Design the stand that holds an encoder's circuit board over a magnet on the end of a motor shaft. The sensor hangs under the board and must stay centred on the shaft.

Heights are from the steel plate on which the stand sits; angles run from the x axis.
- Plate: 24 mm ground bore, 2.8 mm deep, open to a friction disc below. M2.5 threads at 21.5 mm radius, at 0° and 180°.
- Board: 40 mm across, 1 mm thick, underside at 17.5 mm. Screw holes lie at x = ±14.5 mm; 1.5 mm locating holes at 16.5 mm radius, at 145° and 325°. It is notched above the M2.5 screws.
- Turning parts: 19 mm across up to 4.4 mm high, then 14 mm up to 15.2 mm.
- The cover leaves 50.5 mm across near the plate.

The stand must turn at least 4° each way to set the zero. Air inside may reach about 100 °C. Yearly need: 20,000.

Glass-filled PBT holds its size in warm, damp air better than nylon does, and at 20,000 a year a mould pays. Moulding alone will not centre a sensor, so the pilot is turned afterwards to 23.95 mm, which leaves 0.05 mm of play in the plate's bore. It is 2.5 mm long and stops short of the friction disc.

The stand is a 35 mm cup, 17.5 mm high, open at the top. Its wall tapers from 2 to about 1.5 mm, with 0.8° of draft outside and 0.9° inside. A 21 mm hole in the floor clears the 19 mm turning part by 1 mm all round.

Two ears, 2 mm thick, reach out over the M2.5 threads. Their slots let the cup turn 5° each way, and a driver reaches the screws through the board's notches.

Two posts merge with the wall and take tapping screws for the board. They are cored from below, so that they do not sink. Two 1.45 mm pegs locate the board before it is screwed down.

The part in CadQuery (millimetres):

```python
"""Encoder body."""

import math
import cadquery as cq

FRAME = 60
M25_CLEAR = 2.8
LEAD_IN = 0.5
RING_EDGE = 0.3
PLATE_BORE = 24
ENCODER_OD, ENCODER_WALL, ENCODER_H, ENCODER_BORE, ENCODER_DRAFT = 35, 2, 17.5, 21, 0.8
ENCODER_PILOT_L, ENCODER_PLAY = 2.5, 0.05  # play at the plate's own seat (0.015), the pilot (0.025) and the pegs (0.025) can put the sensor 0.07 off the axis; errors of moulding, turning and soldering add to that
EAR_ANGLES, EAR_R, EAR_W, EAR_OUT, EAR_SWING = (0, 180), 21.5, 11, 24.6, 5
BOARD_T = 1
BOARD_SCREWS = [(-14.5, 0), (14.5, 0)]
BOARD_PILOT = 1.8
BOARD_PEG_ANGLES, BOARD_PEG_R, BOARD_PEG_HOLE = (145, 325), 16.5, 1.5


def slope(degrees):
    return math.tan(math.radians(degrees))


def polar(r, degrees):
    return (r * math.cos(math.radians(degrees)), r * math.sin(math.radians(degrees)))


def half_section(points):
    """A closed outline of (radius, z) points, to revolve about z."""
    return cq.Workplane("XZ").polyline(points).close()


outside, bore, pilot, lean = ENCODER_OD / 2, ENCODER_BORE / 2, (PLATE_BORE - ENCODER_PLAY) / 2, ENCODER_H * slope(ENCODER_DRAFT)
inside = outside - ENCODER_WALL
body = half_section([
    (bore, -ENCODER_PILOT_L), (pilot - 0.3, -ENCODER_PILOT_L), (pilot, 0.3 - ENCODER_PILOT_L), (pilot, 0), (outside, 0), (outside - lean, ENCODER_H),
    (inside + lean, ENCODER_H), (inside, ENCODER_WALL), (bore + 0.1, ENCODER_WALL), (bore, 0)]).revolve(360, (0, 0, 0), (0, 1, 0))

ears = (  # the body turns in their slots to set the zero
    cq.Workplane("XY")
    .rect(2 * FRAME, EAR_W)
    .extrude(ENCODER_WALL)
    .intersect(cq.Workplane("XY").circle(EAR_OUT).extrude(ENCODER_WALL))
    .edges("|Z and (>Y or <Y)")
    .fillet(2)
    .cut(cq.Workplane("XY").circle(inside).extrude(ENCODER_WALL))
    .cut(
        cq.Workplane("XY")
        .pushPoints([polar(EAR_R, a) for a in EAR_ANGLES])
        .slot2D(2 * EAR_R * slope(EAR_SWING) + M25_CLEAR, M25_CLEAR, 90)
        .extrude(ENCODER_WALL)
    )
)
body = body.union(ears)

bosses = (
    cq.Workplane("XY", origin=(0, 0, ENCODER_WALL))
    .pushPoints(BOARD_SCREWS)
    .circle(2.4)
    .extrude(ENCODER_H - ENCODER_WALL, taper=ENCODER_DRAFT)
)
body = body.union(bosses)
for z, d, deep in ((ENCODER_H, BOARD_PILOT, -7), (0, 2.4, 9)):
    body = body.cut(
        cq.Workplane("XY", origin=(0, 0, z))
        .pushPoints(BOARD_SCREWS)
        .circle(d / 2)
        .extrude(deep, taper=ENCODER_DRAFT)
    )

pegs = (
    cq.Workplane("XY", origin=(0, 0, ENCODER_H))
    .pushPoints([polar(BOARD_PEG_R, a) for a in BOARD_PEG_ANGLES])
    .circle((BOARD_PEG_HOLE - ENCODER_PLAY) / 2)
    .extrude(BOARD_T + LEAD_IN)
)
body = body.union(pegs).faces(">Z").edges().chamfer(RING_EDGE)

result = body
```
